Design the upright on the hinge side of a glazed cabinet door, 581 wide and 1,153 high, for 3,000 doors a year in a dry room. From the door's outer edge and lower end, three concealed hinges sit at heights 77, 595.5 and 1,076, each with a 35 mm cup, 13 deep, centred 22.5 in, and screws 24 above and below it and 6 further in; the 4 mm pane's edge stands 48 in, its middle 7 behind the door's front, in a soft channel 6 wide and 11 deep whose back lies 45 in. The stile meets a top and a bottom rail at the corners, the door may be 17 mm thick, and a child hanging on the free edge pulls the top hinge with about 160 N.

Cup and glass channel both need room in the width. The cup ends 40 mm from the outer edge and the channel starts at 45, which leaves 5 mm of board between them. The channel's 11 mm then bring the stile to 56 mm.

At 16 mm thick, the cup bores leave 3 mm in front. The groove for the channel has a 4 mm lip at the front and 6 mm behind. In the top bore the child's pull presses on the board with only 160 / (35 x 13) = 0.35 N/mm².

MDF routes cleanly into such thin lips and takes lacquer. The stile is cut from strip with 45-degree ends, so one grooved section can run round the whole frame and no groove end shows. Each mitre has two bores for 8 mm dowels, 16 mm deep, because glue alone would have to carry the corner. The long edges are bevelled by 0.5 mm.

The part in CadQuery (millimetres):

```python
"""Hinge stile, lying on its front: x runs down from the door's upper end, y inward from its outer edge, and the inner face is z = 0."""

import cadquery as cq

HEIGHT = 1790
COVER = 12
EASE = 0.5
DOWEL_D = 8
DOWEL_LENGTH = 30
DOOR, REVEAL = 16, 2.5
JOINT_Z, JOINT_GAP = 622, 1
UPPER_Z = JOINT_Z + JOINT_GAP / 2
UPPER_TALL = HEIGHT - COVER - REVEAL - UPPER_Z
STILE = 56
MITRE_DOWELS = [19, 33]  # from the outer edge
GROOVE, GROOVE_DEPTH, FRONT_LIP = 6, 11, 4
PANE_Z = FRONT_LIP + GROOVE / 2 - DOOR
CUP_D, CUP_DEPTH, CUP_EDGE, CUP_SCREWS, CUP_SCREW_OFFSET, FLANGE = 35, 13, 22.5, 48, 6, 2
HINGE_END, HINGE_MIDDLE = 77, 1218
UPPER_HINGES = [UPPER_Z + HINGE_END, HINGE_MIDDLE, UPPER_Z + UPPER_TALL - HINGE_END]
HINGE_SCREW = (3.5, 15)
SIDES = (-1, 1)


def pilot(screw, through):
    """Pilot hole for a screw that has already passed through so much."""
    return round(0.7 * screw[0], 1), screw[1] - through + 0.5


STILE_CUPS = [(UPPER_Z + UPPER_TALL - z, CUP_EDGE) for z in UPPER_HINGES]
HINGE_STILE_PILOTS = [(x + s * CUP_SCREWS / 2, y + CUP_SCREW_OFFSET) for x, y in STILE_CUPS for s in SIDES]


def mitre(length):
    """The space between the mitres at both ends."""
    return (
        cq.Workplane("XY")
        .polyline([(-1, -1), (length + 1, -1), (length / 2, length / 2)])
        .close()
        .extrude(2 * DOOR, both=True)
    )


length = UPPER_TALL

groove = (
    cq.Workplane("XY")
    .box(length, GROOVE_DEPTH, GROOVE, centered=False)
    .translate((0, STILE - GROOVE_DEPTH, PANE_Z - GROOVE / 2))
)

member = (
    cq.Workplane("XY")
    .box(length, STILE, DOOR, centered=False)
    .translate((0, 0, -DOOR))
    .edges("|X")
    .chamfer(EASE)
    .cut(groove)
    .intersect(mitre(length))
)

member = (
    member.copyWorkplane(cq.Workplane("XY"))
    .pushPoints(STILE_CUPS)
    .hole(CUP_D, CUP_DEPTH)
)

pilot_d, pilot_depth = pilot(HINGE_SCREW, FLANGE)
member = (
    member.copyWorkplane(cq.Workplane("XY"))
    .pushPoints(HINGE_STILE_PILOTS)
    .hole(pilot_d, pilot_depth)
)

for y in MITRE_DOWELS:
    for s, x in ((1, y), (-1, length - y)):
        dowel = (
            cq.Workplane(cq.Plane(origin=(x, y, -DOOR / 2), xDir=(0, 0, 1), normal=(s, -1, 0)))
            .circle(DOWEL_D / 2)
            .extrude(DOWEL_LENGTH / 2 + 1)
        )
        member = member.cut(dowel)

result = member
```
